Two 15 mm ball bearings sit side by side in an aluminium housing and have to be clamped by their outer rings. Design the piece that does it.

The housing's thread is M16 × 0.75, 3.6 mm deep from its face, then 15.25 mm in diameter. The first bearing's face is 3.5 mm below the housing's face. Its outer ring is flat from 12.5 to 14.7 mm in diameter; everything inside that turns or is shielded and must not be touched. An 8 mm screw turns through the middle.

The bearings push outward with up to 740 N. At the end of travel a rubber ring, 13 mm outside and 9 inside, lands on the piece's outer face, which must lie flush with the housing. It is tightened from that face, where nothing may stand proud. Indoor, lightly greased, 300 a year.

A threaded ring turned from C45 and blackened does this in 3.5 mm of length, the distance from housing face to bearing.

The thread takes the first 2.5 mm. Less its bevels, about 1.9 mm engages, and 740 N shears it at roughly 740 / (π × 15.5 × 1.9 × 0.5) = 16 MPa. The last part is reduced to 14.8 mm, so it stays clear of the end of the housing's thread.

The inner face is recessed 0.4 mm out to 12.6 mm in diameter. Only a narrow rim presses, and it lands on the flat of the outer ring. The 8.6 mm bore leaves 0.3 mm around the turning screw.

For tightening there are ten blind holes, 1.6 mm across, on a 12 mm circle. A pin spanner finds a new grip every 36°, and the outer face stays flat for the rubber ring. The holes are drilled on the mill after turning.

CAD program (CadQuery, mm):

```python
"""Bearing ring. Screws into the housing, M16 x 0.75, and presses on the outer rings."""

import math
import cadquery as cq

LEAD_IN = 0.3
RING_D, RING_L, RING_THREAD_L, RING_BORE = 16, 3.5, 2.5, 8.6
RING_HOLES, RING_PCD, RING_HOLE_D = 10, 12, 1.6
RING_NOSE_D, RING_RECESS_D, RING_RECESS = 14.8, 12.6, 0.4


def turned(profile):
    """A round body about z, from its (radius, z) corners."""
    return cq.Workplane("XZ").polyline(profile).close().revolve(360, (0, 0), (0, 1))


def drill_point(d):
    return d / 2 * math.tan(math.radians(20))


def drilled(d, deep):
    """A blind hole up from z = 0, ending in the drill's point."""
    return turned([(0, 0), (d / 2, 0), (d / 2, deep), (0, deep + drill_point(d))])


ring = turned([(RING_BORE / 2 + LEAD_IN, 0), (RING_D / 2 - LEAD_IN, 0), (RING_D / 2, LEAD_IN), (RING_D / 2, RING_THREAD_L - LEAD_IN),
               (RING_NOSE_D / 2, RING_THREAD_L + LEAD_IN), (RING_NOSE_D / 2, RING_L), (RING_RECESS_D / 2, RING_L),
               (RING_RECESS_D / 2, RING_L - RING_RECESS), (RING_BORE / 2, RING_L - RING_RECESS), (RING_BORE / 2, LEAD_IN)])

# for a pin spanner
hole = drilled(RING_HOLE_D, RING_HOLE_D).val()
holes = cq.Workplane("XY").polarArray(RING_PCD / 2, 0, 360, RING_HOLES).eachpoint(lambda loc: hole.moved(loc))

result = ring.cut(holes)
```
